On a tracked robot, a steel side skirt hangs outside the track's upper rollers. One part must secure each roller on its axle and also hold the skirt. The robots need 120 a year. Datum: the outer face of the roller bearing's inner ring.
- The axle's M12 thread stands 20 mm out of that face.
- The ring is 21.4 mm in diameter; the seal around it must not be touched.
- The skirt's inner face lies 37 mm out. An M6 screw on the same axis comes through it and reaches 10 mm inward.
- Someone lifting at the skirt may load the outer end with 400 N sideways.
- It is fitted with a spanner, in mud and rain.

A long nut does both jobs. Hexagon bar already has the spanner's flats, so the part is only sawn, faced to 37 mm and tapped from both ends. Free-cutting steel suits the two threads, and zinc plating keeps off rust.

The bar is 17 mm across flats. Its corners then measure 19.6 mm and stay inside the 21.4 mm ring; 19 mm bar would reach 21.9 mm and rub on the seal.

The M12 thread is 23 mm deep, so the nut seats on the ring 3 mm before the axle could bottom. Past the drill's cone, M6 runs out to the far end and takes the skirt's screw.

A 400 N side load on 37 mm bends the hollow root with 14,800 / 408 = 36 MPa.

The part in CadQuery (millimetres):

```python
"""Skirt post. A long nut on a carrier roller's axle, which also carries the skirt."""

import math
import cadquery as cq

COVER_T = 2
TRACK_X = 277
WHEEL_BEARING = (15, 35, 11, 21.4)  # 6202-2RS, sealed on both sides: bore, outside, width, inner ring
TUBE_U = 46
NUT_U = TUBE_U + 2 * WHEEL_BEARING[2]
SKIRT_X = 384

SKIRT_POST_L, SKIRT_POST_AF, SKIRT_POST_TAP = SKIRT_X - COVER_T - TRACK_X - NUT_U, 17, 23

deep = SKIRT_POST_TAP
bore = (
    cq.Workplane("XZ")
    .polyline([(0, 0), (6, 0), (6, deep), (5.15, deep), (5.15, deep + 3), (3, deep + 3.8), (3, SKIRT_POST_L), (0, SKIRT_POST_L)])
    .close()
    .revolve(360, (0, 0, 0), (0, 1, 0))
)

post = (
    cq.Workplane("XY")
    .polygon(6, SKIRT_POST_AF / math.cos(math.radians(30)))
    .extrude(SKIRT_POST_L)
    .cut(bore)
)

result = post
```
